One shaft carries the rotor of a servo motor that peaks at 20.3 N m and runs at 3000 rpm, with a belt pulling 540 N at the middle of its output end. From the mounting face, that end runs 50 mm forward as 24 j6 with an 8 × 7 × 32 mm key and an M8 centre thread; going back, a 25 × 17 mm bearing begins at 8 mm, magnet hubs with a 30 mm bore and 8 mm keyways fill 39 to 115 mm, a 20 × 14 mm bearing begins at 129 mm, and an encoder with a 12 mm bore is clamped by an M4 screw against the end at 163 mm. Hubs, rear bearing and encoder go on from behind, and 8,000 are made a year.

The fitted parts fix most diameters, and stress is low. At the output keyway, taken as 20 mm round, torque and belt pull make about 24 MPa, so plain C45 will do. It is turned from bar, and the seats are ground between centres for concentricity.

From the collar the diameters fall towards the rear, so that hubs, rear bearing and encoder slide on from there. The collar, 34 mm in diameter, stops the front bearing on one side and the hubs on the other. Then come the 30 mm hub seat with 0.03 mm of press, a 26 mm neck that stops the rear bearing, and the encoder's stub. Bearing seats are m5.

The rotor's keyway is 80.2 mm long and runs 8 mm past the hub seat. Its key therefore catches each hub and sets its angle before the press fit grips. Both keyways are 7.96 mm wide, so that an 8 mm key sits tight under reversing torque.

The part in FreeCAD (millimetres):

```python
"""Shaft."""

from math import radians, tan

import FreeCAD as App
import Part
from FreeCAD import Vector

LEAD_IN = 0.5
DRILL_POINT = 0.3  # length of a drill's point over its diameter
PITCH = {2.5: 0.45, 3: 0.5, 3.5: 0.6, 4: 0.7, 8: 1.25}
END_D, END_L, UNDERCUT_D, UNDERCUT_W, CENTRE_THREAD, CENTRE_MOUTH = 24, 50, 23.4, 2.5, 19, 9.4
KEY_W = 8
KEY_H = 7
KEYWAY_DEPTH = 4
KEY_L = 32
KEYWAY_W = KEY_W - 0.04  # 8 P9, held to its lower third, so that it grips every key of 8 h9
PRESS = 0.012
COLLAR_D, CORE_D, CORE_PRESS, NECK_D, STUB_D, STUB_Z, STUB_THREAD = 34, 30, 0.03, 26, 12, 163, 13
ROTOR_KEYWAY_L = 80.2
ROTOR_KEY_Z = 84
STUB_MOUTH = 5.5
FRONT_BEARING, FRONT_BEARING_Z = (25, 62, 17, 34, 49, 11.5), 8
REAR_BEARING, REAR_BEARING_Z = (20, 47, 14, 28.6, 38.4, 7.9), 129
STACK_Z = 39
STACK_L = 76
STACK_END = STACK_Z + STACK_L


def lean(depth, draft):
    return depth * tan(radians(draft))


def half_section(*points):
    """A face of (radius, z) points, to be revolved about z."""
    corners = [Vector(r, 0, z) for r, z in points]
    return Part.Face(Part.makePolygon(corners + corners[:1]))


def tap_drill(d):
    return round(d - PITCH[d] + 0.001, 2 if d < 3 else 1)


def drilled_depth(d, thread):
    return thread + (3 if d > 3 else 2) * PITCH[d]


def tapped_hole(d, thread):
    """A blind tapped hole from z = 0 toward -z."""
    r, depth = tap_drill(d) / 2, drilled_depth(d, thread)
    section = half_section((0, 0), (d / 2, 0), (d / 2, -thread), (r, -thread), (r, -depth), (0, -depth - 2 * r * DRILL_POINT))
    return section.revolve(Vector(0, 0, 0), Vector(0, 0, 1), 360)


def keyway(x, z, length):
    """A round-ended slot along z, cut outward from x; length is between the centres of its ends."""
    r, low, high = KEYWAY_W / 2, z - length / 2, z + length / 2
    outline = [
        Part.LineSegment(Vector(x, r, low), Vector(x, r, high)),
        Part.Arc(Vector(x, r, high), Vector(x, 0, high + r), Vector(x, -r, high)),
        Part.LineSegment(Vector(x, -r, high), Vector(x, -r, low)),
        Part.Arc(Vector(x, -r, low), Vector(x, 0, low - r), Vector(x, r, low)),
    ]
    return Part.Face(Part.Wire([curve.toShape() for curve in outline])).extrude(Vector(KEY_H, 0, 0))


def shaft_profile():
    """(radius, z) from the drive end to the encoder's stub; each seat has its lead-in."""
    seat, shoulder = (FRONT_BEARING[0] + PRESS) / 2, FRONT_BEARING_Z + FRONT_BEARING[2]
    end, undercut = END_D / 2, UNDERCUT_D / 2
    points = [(0, -END_L), (end - LEAD_IN, -END_L), (end, LEAD_IN - END_L), (end, -UNDERCUT_W), (undercut, lean(end - undercut, 75) - UNDERCUT_W),
              (undercut, 0), (seat - 0.2, 0), (seat, lean(0.2, 75)),
              (seat, shoulder), (COLLAR_D / 2 - LEAD_IN, shoulder), (COLLAR_D / 2, shoulder + LEAD_IN)]
    rear = [(COLLAR_D, STACK_Z), (CORE_D + CORE_PRESS, STACK_END + 1), (NECK_D, REAR_BEARING_Z),
            (REAR_BEARING[0] + PRESS, REAR_BEARING_Z + REAR_BEARING[2] + LEAD_IN), (STUB_D - 0.02, STUB_Z)]
    for (d, z), (next_d, _) in zip(rear, rear[1:] + [(0, 0)]):
        points += [(d / 2, z - LEAD_IN), (d / 2 - LEAD_IN, z), (next_d / 2, z)]
    return points


centre_hole, stub_hole = tapped_hole(8, CENTRE_THREAD), tapped_hole(4, STUB_THREAD)
shaft = half_section(*shaft_profile()).revolve(Vector(0, 0, 0), Vector(0, 0, 1), 360)
shaft = shaft.cut(keyway(END_D / 2 - KEYWAY_DEPTH, -END_L, 2 * KEY_L))
shaft = shaft.cut(keyway(CORE_D / 2 - KEYWAY_DEPTH, ROTOR_KEY_Z, ROTOR_KEYWAY_L - KEYWAY_W))

centre_hole = centre_hole.rotated(Vector(0, 0, 0), Vector(1, 0, 0), 180).translated(Vector(0, 0, -END_L))
shaft = shaft.cut(centre_hole)
shaft = shaft.cut(Part.makeCone(CENTRE_MOUTH / 2, 0, lean(CENTRE_MOUTH / 2, 60), Vector(0, 0, -END_L)))

shaft = shaft.cut(stub_hole.translated(Vector(0, 0, STUB_Z)))
shaft = shaft.cut(Part.makeCone(STUB_MOUTH / 2, 0, lean(STUB_MOUTH / 2, 60), Vector(0, 0, STUB_Z), Vector(0, 0, -1)))

result = shaft.removeSplitter()
Part.show(result)
```
